A spherical guard cage, 880 mm across, is built of equal carbon tubes that meet in threes. This part joins three of them.

- Tubes: 4 mm outside, 2 mm bore, 167.5 mm long. Joint centres are 177.5 mm apart.
- The tubes' axes meet at one point. The angles between them are 120°, 120° and 108°, and each dips 11.6° inward from the plane that touches the sphere there.
- The joint must set the cage's edge length without measuring.
- During assembly each tube enters along its own axis.
- Load: a brush against a wall pushes one joint inward with about 40 N.
- It flies, so grams count. Dry indoor use.
- 200 a year.

Each tube goes into a blind socket, 4.1 mm wide and 12 mm deep, and is bonded there. The socket's floor lies 5 mm from the centre, so a tube pushed home sets the 177.5 mm edge by itself.

Two hundred a year of one shape suits milling from 6061-T6, and needs no mould. The centre is a flat three-armed body, 8.8 mm thick with arms 7 mm wide, which gives the vice something to hold. From 7.5 mm outward only a round sleeve of 6 mm is left, to save weight; its wall is 0.95 mm.

If the three tubes share 40 N and bend in an S, each puts 13.3 N x 81 mm = 1.1 N m on the sleeve's root. With a section modulus of 16.6 mm³ that is 65 MPa, against a yield of 276. The crotches have 6 mm radii, which a stout cutter can reach.

CAD program (OpenSCAD, mm):

```openscad
// Node.

$fn = 96;
eps = 0.01;

EDGE = 177.5;
CAGE_R = EDGE * sqrt(58 + 18 * sqrt(5)) / 4;
STRUT_D = 4;
STRUT_GAP = 5;
SOCKET_D = STRUT_D + 0.1;  // blind: the strut bottoms STRUT_GAP from the node's centre, which sets the edge
SLEEVE_D = 6;
SLEEVE_END = 17;
NODE_ARM = 7;
NODE_CROTCH = 6;
NODE_SHOULDER = 7.5;
NODE_TOP = 3.8;
NODE_UNDER = 5;
NODE_DIP = asin(EDGE / (2 * CAGE_R));
NODE_SPREAD = acos((cos(120) - pow(sin(NODE_DIP), 2)) / pow(cos(NODE_DIP), 2));
NODE_ARMS = [0, NODE_SPREAD, -NODE_SPREAD];

// The plane square to a node's arm, so far out along it.
module arm_plane(turn, dip, out = 0) {
    rotate([0, 90 + dip, turn])
        translate([0, 0, out])
            children();
}

module node_outline(reach) {
    offset(r = -NODE_CROTCH)
        offset(delta = NODE_CROTCH)
            for (turn = NODE_ARMS)
                rotate(turn)
                    translate([0, -NODE_ARM / 2])
                        square([reach, NODE_ARM]);
}

module node() {
    difference() {
        union() {
            difference() {
                translate([0, 0, -NODE_UNDER])
                    linear_extrude(height = NODE_UNDER + NODE_TOP)
                        node_outline(SLEEVE_END);
                for (turn = NODE_ARMS)
                    arm_plane(turn, NODE_DIP, NODE_SHOULDER)
                        translate([-SLEEVE_END, -SLEEVE_END, 0])
                            cube([2 * SLEEVE_END, 2 * SLEEVE_END, SLEEVE_END]);
            }
            for (turn = NODE_ARMS)
                arm_plane(turn, NODE_DIP, NODE_SHOULDER - eps)
                    cylinder(d = SLEEVE_D, h = SLEEVE_END - NODE_SHOULDER + eps);
        }
        for (turn = NODE_ARMS)
            arm_plane(turn, NODE_DIP, STRUT_GAP)
                cylinder(d = SOCKET_D, h = SLEEVE_END);
    }
}

node();
```
